A vacuum pump of at most 35 kg stands on four of these on the bench. In use it hangs from its chamber.
- The pump's underside has an M10 thread for each, 21 mm deep.
- The lowest part of the pump hangs 20 mm below that underside; keep at least 10 mm of air beneath it.
- A water pipe passes close by: stay inside a 25 mm circle about the thread.
- The lower end takes an M8 screw-in foot or a frame bolt.
- On an uneven floor two legs may carry everything, about 170 N each.
- It must go on and off with an ordinary spanner, in a clean room.
- 2,000 a year.

Stock hexagon bar does most of the work: 19 mm across flats gives the spanner its grip, and its 22 mm corners turn inside the 25 mm circle. The leg is turned from 304, which needs no coating in a clean room.

The body is 32 mm high, so 12 mm of air stays under the pump's lowest part. An M10 stud, 18 mm long, is turned in one piece with it and enters the 21 mm thread without bottoming. A 3 mm relief at its root lets the hexagon's shoulder pull up flat.

The M8 thread from below is 14 mm deep, its drill 17.75, which leaves 14 mm of solid metal under the stud. The load of 170 N is trivial for this section; handling and threads set the size. Both ends of the hexagon are chamfered.

The part in build123d (millimetres):

```python
"""Leg."""

from build123d import *

DOWN = (Align.CENTER, Align.CENTER, Align.MAX)
PITCH = {3: 0.5, 4: 0.7, 5: 0.8, 6: 1, 8: 1.25, 10: 1.5}
TAP_DRILL = {3: 2.5, 4: 3.3, 5: 4.2, 6: 5, 8: 6.8, 10: 8.5}
TAP_DEPTH = {3: 7, 4: 10, 5: 12, 6: 14, 8: 14, 10: 21}
LEG_H = 32
LEG_AF = 19
LEG_STUD = 18
LEG_RELIEF = (3.9, 3)


def section(*corners):
    """Half section of a turned piece. A corner is (r, z), or (r, z, chamfer or fillet, size)."""
    with BuildSketch(Plane.XZ) as sketch:
        Polygon(*[corner[:2] for corner in corners], align=None)
        for r, z, blend, size in (corner for corner in corners if len(corner) > 2):
            blend(sketch.vertices().sort_by_distance((r, z))[0], size)
    return sketch.sketch


def drill(places, d, depth):
    with Locations(*places):
        Cylinder(d / 2, depth, align=DOWN, mode=Mode.SUBTRACT)


def tap(places, size):
    drill(places, size, TAP_DEPTH[size])
    drill(places, TAP_DRILL[size], TAP_DEPTH[size] + 3 * PITCH[size])


def hexagon(across, z0, z1, mode=Mode.ADD):
    with BuildSketch(Plane.XY.offset(z0)) as outline:
        RegularPolygon(across / 2, 6, major_radius=False)
    extrude(outline.sketch, z1 - z0, mode=mode)


def hex_corners(across, z0, z1):
    """The turned outline that chamfers a hexagon's corners at both ends."""
    land, reach = across / 2 - 0.2, 0.6 * across
    return (land, z0), (reach, z0 + across / 20), (reach, z1 - across / 20), (land, z1)


def leg_section():
    root, thread, top = LEG_RELIEF[0], LEG_H + LEG_RELIEF[1], LEG_H + LEG_STUD
    return section((0, 0), *hex_corners(LEG_AF, 0, LEG_H), (root, LEG_H), (root, thread), (5, thread), (5, top, chamfer, 1), (0, top))


with BuildPart() as leg:  # M10 stud with a relief
    hexagon(LEG_AF, 0, LEG_H + LEG_STUD)
    revolve(leg_section(), mode=Mode.INTERSECT)
    tap([Rot(180, 0, 0)], 8)  # for a foot or a frame; the inlet's bolts take a crash, the legs only the weight

result = leg.part
```
